Inside a high-pressure water check valve, a part must carry the closing spring, stop the poppet after 1 mm of lift and let the water through to the outlet. It stands in an 8 mm bore, 38 HRC, whose floor is a 60 degree cone with an R4 blend into the wall, leading to a 3.2 mm passage. Measured from the plane where that cone is 4.8 mm across, the spring (5.5 mm outside, 4.5 mm inside) stands from 8 to 16 mm. The shut poppet has a cup 3.8 mm across, open at 16 mm, with its floor at 21 mm and a 0.5 mm corner radius. The spring presses with 1.75 to 3 N, the poppet knocks 60 times a minute, and the flow section must stay at 8 mm² or more. Yearly need: 2,000.

The cup's floor is at 21 mm and the lift is 1 mm, so the stem's tip goes at 20 mm. The stem is 3.5 mm thick, which leaves 0.15 mm a side in the cup and 0.5 mm in the spring. Its tip is chamfered 0.5 mm to clear the cup's corner radius.

The head is 7.9 mm across, with a 60 degree end that centres itself on the floor. That end would block the passage, so water goes round and through: along four flats, 6 mm apart, into 2 mm cross holes (12.6 mm² in all) and out of a 3.2 mm axial bore, 5.5 mm deep. The flats also let the drill start square.

I turn it from 17-4PH bar, then mill, drill and age it to about 33 HRC. This is softer than the bore, so the pin wears first. Tumbling takes off the outer burrs, but it does not reach those where the cross holes meet the axial bore. I take these off with an abrasive nylon brush turned in the bore, then rinse and look into each one, because a burr that came loose would leave with the water.

The part in OpenSCAD (millimetres):

```openscad
// Guide pin. Head at z = 0; the stem carries the spring, and its tip stops the poppet.

$fn = 96;

TAN30 = tan(30);
PASSAGE_D = 3.2;  // the outlet passage, and the head's axial bore
POCKET_D = 8;  // H7, guides the poppet
POCKET_R = 4;  // from the wall into the floor
CUP_DEPTH = 5;
CUP_R = 0.5;  // the stem's tip is chamfered to clear it
LIFT = 1;
HEAD_D = POCKET_D - 0.1;
HEAD_AF = 6;  // water passes along four flats
HEAD_L = 8;
HEAD_END_D = 4.8;  // of the cone that centres it on the pocket's floor
STEM_D = 3.5;
CROSS_D = 2;
CROSS_Z = 4;
HEAD_BORE_L = 5.5;
SPRING_L = 8;  // with the valve shut
STEM_L = SPRING_L + CUP_DEPTH - LIFT;
eps = 0.01;

// Height of the pocket's conical floor at diameter d, above the end of the guide pin.
function floor_rise(d) = (d - HEAD_END_D) / 2 / TAN30;

tip = HEAD_L + STEM_L;

// Half section of the turned shape, with the head's cone rounded into its wall.
module outside() {
    arc_steps = 12;
    arc_x = HEAD_D / 2 - POCKET_R;
    arc_z = floor_rise(HEAD_D) + POCKET_R * tan(15);
    polygon(concat(
        [[0, 0], [HEAD_END_D / 2, 0]],
        [for (i = [0 : arc_steps])
            let (a = -30 + 30 * i / arc_steps)
            [arc_x + POCKET_R * cos(a), arc_z + POCKET_R * sin(a)]],
        [[HEAD_D / 2, HEAD_L], [STEM_D / 2, HEAD_L],
         [STEM_D / 2, tip - CUP_R], [STEM_D / 2 - CUP_R, tip], [0, tip]]
    ));
}

module pin() {
    difference() {
        intersection() {
            rotate_extrude() outside();
            translate([-HEAD_AF / 2, -HEAD_AF / 2, -eps])
                cube([HEAD_AF, HEAD_AF, tip + 2 * eps]);
        }
        // Water enters by the cross holes and leaves along the axis
        translate([0, 0, -eps])
            cylinder(d = PASSAGE_D, h = HEAD_BORE_L + eps);
        translate([0, 0, CROSS_Z]) {
            rotate([90, 0, 0]) cylinder(d = CROSS_D, h = HEAD_D, center = true);
            rotate([0, 90, 0]) cylinder(d = CROSS_D, h = HEAD_D, center = true);
        }
    }
}

pin();
```
